This part joins a plastic track sprocket to its shaft. Take the sprocket's outer face as zero.

- The sprocket is 55 mm thick, bored 45 mm for the outer 28.5 mm and 68 mm beyond. Steel sleeves pass through it on a 90 mm circle, and six M8 screws come through them from the inner side.
- The 25 mm shaft ends 3 mm outside zero. It has an M8 end thread and an 8 mm wide, 36 mm long key that stands 3 mm proud, with one round end.
- A bearing's inner ring faces the hub 35.5 mm inside zero. Only the ring may be touched, below 33.6 mm diameter.
- The bearing's fixed housing is bored 52 mm and ends 30.5 mm inside zero. In it a 2 mm thick circlip lies against the bearing's outer ring.
- The end screw uses a 32 × 5 mm washer. A fixed plate stands 16.5 mm outside zero.
- Torque is 88 Nm rated and 141 Nm at peak; the track pulls with up to 3 kN.
- It works in mud and water. Build 120 a year.

Torque enters through the key, which sets the material. The key bears over 32 mm once its round end is taken off: 2 × 141 Nm / 25 mm / (3 × 32 mm) = 118 MPa. C45 bar of this size yields at about 275 MPa, so it has ample margin.

The 109 mm flange lies on the sprocket's outer face, because the bearing occupies the inner side. It is 9 mm thick and tapped M8, so the screws need no nuts near the fixed plate. The 44.8 mm body carries the sprocket's 28.5 mm bore.

At its inner end a nose 31 mm across and 4 mm long presses on the bearing's inner ring and stays clear of the seal. The end screw can then clamp hub and ring together without a loose spacer. The washer is sunk 5 mm into the flange, so only the screw's head and the tips of the six M8 screws stand out toward the plate.

Body, flange face and bore are turned in one chucking, so they run true. The keyway is broached right through and so opens the nose on one side.

The part in FreeCAD (millimetres):

```python
"""Sprocket hub. Z = 0 is its outer face: the flange lies outside the sprocket, and the body reaches in to the wall bearing."""

import math
import FreeCAD as App
import Part
from FreeCAD import Vector

track_x = 298
groove_w = 25
wall_bearing, wall_bearing_x = (25, 52, 15, 33.6), 275  # its housing reaches into the sprocket, so that it stands under the track
shaft_d = 25
key_w = 8
keyway_to = 15.8
teeth_t = groove_w
disc_t = 15
sprocket_out = track_x + teeth_t / 2 + disc_t
hub_d, hub_flange_d, hub_flange_t, hub_pcd, hub_screws = 45, 109, 9, 90, 6
hub_nose_d, hub_nose_l = 31, 4  # bears on the wall bearing's inner ring, clear of its seal and circlip
end_washer_d, end_washer_t = 32, 5  # sunk in the hub's flange
clip_x, hub_x = wall_bearing_x + wall_bearing[2], sprocket_out + hub_flange_t


def half_section(points):
    """The section of a turned piece from (diameter, z); a third number chamfers that corner."""
    spots, corners = [Vector(p[0] / 2, 0, p[1]) for p in points], []
    for k, (spot, p) in enumerate(zip(spots, points)):
        neighbours = (spots[k - 1], spots[(k + 1) % len(spots)])
        corners += [spot + (n - spot).normalize() * p[2] for n in neighbours] if len(p) > 2 else [spot]
    return Part.Face(Part.makePolygon(corners + corners[:1]))


def ring(count, r, start=0):
    return [(r * math.cos(a), r * math.sin(a)) for a in (math.radians(start + 360 * k / count) for k in range(count))]


hub_holes = ring(hub_screws, hub_pcd / 2)

end, body, sink = hub_x - clip_x, hub_d - 0.2, end_washer_d + 1
hub = half_section([(shaft_d, end_washer_t, 0.5), (sink, end_washer_t), (sink, 0, 0.5), (hub_flange_d, 0, 0.5), (hub_flange_d, hub_flange_t, 0.5), (body, hub_flange_t),
                    (body, end - hub_nose_l, 1), (hub_nose_d, end - hub_nose_l), (hub_nose_d, end, 0.3), (shaft_d, end, 0.8)]).revolve(Vector(0, 0, 0), Vector(0, 0, 1), 360)
hub = hub.cut(Part.makeBox(keyway_to, key_w, end, Vector(0, -key_w / 2, 0)))
for x, y in hub_holes:
    hub = hub.cut(Part.makeCylinder(8 / 2, hub_flange_t + 2, Vector(x, y, -1)))

result = hub
Part.show(result)
```
